Job: to carry a pillow block that hangs through the floor of a greenhouse vehicle. Eight are needed per vehicle, 240 a year, under its rail axles and its wheel suspension.

The floor is 6 mm steel plate with a window of 96 × 44. The block's cast base, 84 × 38, comes up through this window until it is level with the floor's top, and must bear on the part there. The base has two M10 threads, 15 deep, 56 apart along the window's long side. The screws go in from above.

The blocks come in pairs on one 25 mm shaft. It must be possible to square that shaft after welding, by moving a block up to 3 mm either way along the window.

Worst loads: 3,400 N pulling the block down, 1,600 N pushing it up. Free room on the floor: 123 × 70 about the window's centre. The finished body is painted.

The larger load pulls downward, so the part works as a short bridge over the window. I take a flat S235 plate, 116 × 60 × 10, laser-cut and welded on the floor. It overlaps the window by 10 mm at the ends and 8 mm at the sides, which leaves a ledge for the weld.

Each screw pulls with 1,700 N, 20 mm from the window's end. Even if the plate carried this lengthwise only, across the 49 mm left beside a slot, the stress would be 6 × 34,000 / (49 × 10²) = 42 MPa. The thickness also keeps the block's seat flat while the edges are welded.

Welding moves things, so the screw holes are slots: 11 mm wide for M10 and 17 mm long, which gives the 3 mm of adjustment each way. The laser cuts them with the outline, and no machining follows.

CAD program (CadQuery, mm):

```python
"""Bearing pad."""

import cadquery as cq

BLOCK = dict(height=36.5, length=84, width=38, pitch=56, y=190)  # UCPA205
BLOCK_PAD = dict(size=(116, 60), t=10, window=(96, 44), slot=17)  # welded over a window in the floor plate; its slots square the shaft
CLEARANCE = {3: 3.4, 4: 4.5, 5: 5.5, 6: 6.6, 8: 9, 10: 11, 12: 13.5}


def make_bearing_pad():
    return (
        cq.Workplane("XY")
        .box(*BLOCK_PAD["size"], BLOCK_PAD["t"], centered=(True, True, False))
        .edges("|Z")
        .fillet(6)
        .faces(">Z")
        .workplane(origin=(0, 0, 0))
        .pushPoints([(-BLOCK["pitch"] / 2, 0), (BLOCK["pitch"] / 2, 0)])
        .slot2D(BLOCK_PAD["slot"], CLEARANCE[10])
        .cutThruAll()
    )


result = make_bearing_pad()
```
